Background: a foam printer works in a sheet steel niche behind the partition of a coffee kiosk. This piece carries the niche and forms its floor.

Requirements, from the counter's top and the partition's rear face:
- The niche's floor lies 64 mm above the counter.
- The niche's wall stands on it: a U of 1.52 mm steel, 235 mm wide outside and 142 deep from the partition, open towards it.
- Counter and partition are painted steel; the piece joins both permanently.
- It carries the niche and the 3.5 kg printer above it, about 60 N, and knocks from a cup.
- Number: 60 a year. Indoors, wiped with a damp cloth.

A table with two legs does this, and one sheet bent to a U gives top and legs in two bends. I use DC01, laser-cut and bent, because it can be welded to counter, partition and niche and painted with them. Separate legs would add two welds and a chance of a crooked floor.

The load is small; 1.9 mm sheet is for a flat top and stiff legs. The legs make it 64 mm high overall.

The width comes from the bends. With a 2 mm inner radius the outer one is 3.9 mm, and the niche's wall has to stand on flat metal. At 245 mm overall, 5 mm wider than the niche on each side, the flat runs 1.1 mm past the wall's outer face. The depth is 143 mm, which leaves a 1 mm ledge behind the wall for the weld.

CAD program (OpenSCAD, mm):

```openscad
// Niche stand. z = 0 is its upper face, the niche's floor, so the counter's top lies at z = -64; y = 0 is the partition's rear face.

$fn = 96;

SHEET = 1.52;
PANEL = 1.9;
COUNTER = 950;
NICHE = [230, 200];
NICHE_Z = COUNTER + 64;

NICHE_WIDTH = NICHE[0] + 2 + 2 * SHEET;
NICHE_BACK = 142;

half = NICHE_WIDTH / 2 + 5;
height = NICHE_Z - COUNTER;
radius = 2;  // inside the bends
eps = 0.01;

// Block below y = 0 with its two upper corners rounded.
module arch(half, height, radius) {
    hull() {
        for (side = [-1, 1])
            translate([side * (half - radius), -radius])
                circle(radius);
        translate([-half, -height])
            square([2 * half, 1]);
    }
}

// Section of the bent sheet: the metal lies inside the outer faces.
module folded() {
    difference() {
        arch(half, height, radius + PANEL);
        translate([0, -PANEL])
            arch(half - PANEL, height - PANEL + eps, radius);
    }
}

translate([0, NICHE_BACK + 1, 0])
    rotate([90, 0, 0])
        linear_extrude(NICHE_BACK + 1)
            folded();
```
